Two 18 mm motor cables and two 4 mm switch leads have to cross a hollow steel frame beam on a transfer cart. I need the piece that leads them through, 120 a year.

The beam is 150 mm wide over its outer faces. Both walls have a 61 mm hole on one level axis. The motor cables lie one above the other, 19 mm between centres. They twist slowly as the wheels steer, so nothing inside may catch or cut them. A cable entry is pushed into one end and an edge bush into the other; both are bought to suit your bore. The piece is fixed for good before the frame is painted, and carries no load beyond the cables.

The hole allows a 60 mm tube with 1 mm of play, so I take that size in S235 with a 2 mm wall. The 56 mm bore leaves about 9 mm above and below the pair of cables, which stand 37 mm high together. The switch leads fit beside them.

A plain tube gives the twisting cables a smooth way past the two wall edges inside the beam. It is sawn to length and deburred inside and out at both ends, since a burr would cut the cables or the end fittings as they go in. Nothing more is needed, as the fittings then cover the cut edges.

The length is 174 mm: 150 for the beam and 12 beyond each face. That projection gives the welder a corner for a fillet all round, outside the beam where it can be reached. S235 welds readily to the frame and takes the same paint.

The part in build123d (millimetres):

```python
"""Beam conduit. Leads the motor cables and switch leads through a frame beam. Drawn upright: z is the level axis of the beam's holes, and z = 0 the middle of the beam."""

from build123d import *

BEAM = 150
WAY_D = 60
CONDUIT_WALL, CONDUIT_PAST = 2, 12
LOW = (Align.CENTER, Align.CENTER, Align.MIN)


def round_bar(d, z0, z1, at=((0, 0),), plane=Plane.XY, mode=Mode.ADD):
    with Locations([plane * Pos(x, y, z0) for x, y in at]):
        Cylinder(d / 2, z1 - z0, align=LOW, mode=mode)


def holes(d, z0, z1, at=((0, 0),), plane=Plane.XY):
    round_bar(d, z0, z1, at, plane, Mode.SUBTRACT)


span = BEAM

with BuildPart() as part:
    round_bar(WAY_D, -span / 2 - CONDUIT_PAST, span / 2 + CONDUIT_PAST)
    holes(WAY_D - 2 * CONDUIT_WALL, -span, span)

result = part.part
```
